A plain bearing guides the output shaft of a micro servo in its moulded nylon tower.

- Datum: the bearing's lower end, z up.
- Shaft: hardened and ground, 4.77 mm, cylindrical from z = -0.1 to 1.5. It enters from below, swings at up to 100 rpm, and is greased.
- A 6 mm collar on the shaft lies at z = -0.1 and presses on the bearing when the horn is pulled.
- Seat: 6.2 mm bore in glass-filled nylon, open below with a lead-in, closed by a lip at z = 1.5. The bearing must neither turn nor drop out.
- Side load at stall: about 46 N.
- Play on the shaft adds to the horn's free play, so keep it near 0.03 mm.
- 100,000 a year.

A slow, greased shaft with 46 N on it does not need rolling elements. Turned C360 brass runs well on hardened steel and cuts quickly.

The bush is 1.5 mm long and fills the seat up to the lip. Its bore is 4.8 mm, which gives the 0.03 mm play. After a 0.3 mm lead-in at the bottom, 1.2 mm of bore carries the load: 46 / (4.77 × 1.2) = 8 MPa.

The outside is 6.26 mm, 0.06 mm over the seat, and knurled, so that it bites into the nylon and cannot turn. Its upper edge tapers over 0.3 mm, because that end is pressed in first.

Outside and bore are cut in one chucking. They run true to each other, and the shaft stands where the seat puts it. The lower face is left wide enough to meet the collar.

The model, in build123d:

```python
"""Output bush. The outside is knurled, to bite into the tower."""

import math
from build123d import *

LEAD_IN, LEAD_ANGLE = 0.3, 30
LEAD_FLARE = LEAD_IN * math.tan(math.radians(LEAD_ANGLE))
BUSH_PRESS = 0.06
BUSH_BORE, BUSH_D, BUSH_LENGTH = 4.8, 6.2, 1.5


def turned_outline(points):
    with BuildSketch(Plane.XZ) as half:
        Polygon(*points, align=None)
    return half.sketch


def bush_contour():
    """Radius and height along the outside of the bush, from its lower end up; the upper end is pressed in first."""
    outer_r = (BUSH_D + BUSH_PRESS) / 2
    return [(outer_r, 0), (outer_r, BUSH_LENGTH - LEAD_IN), (outer_r - LEAD_FLARE, BUSH_LENGTH)]


bore_r = BUSH_BORE / 2
with BuildPart() as bush:
    revolve(turned_outline([*bush_contour(), (bore_r, BUSH_LENGTH), (bore_r, LEAD_IN), (bore_r + LEAD_FLARE, 0)]), Axis.Z)

result = bush.part
```
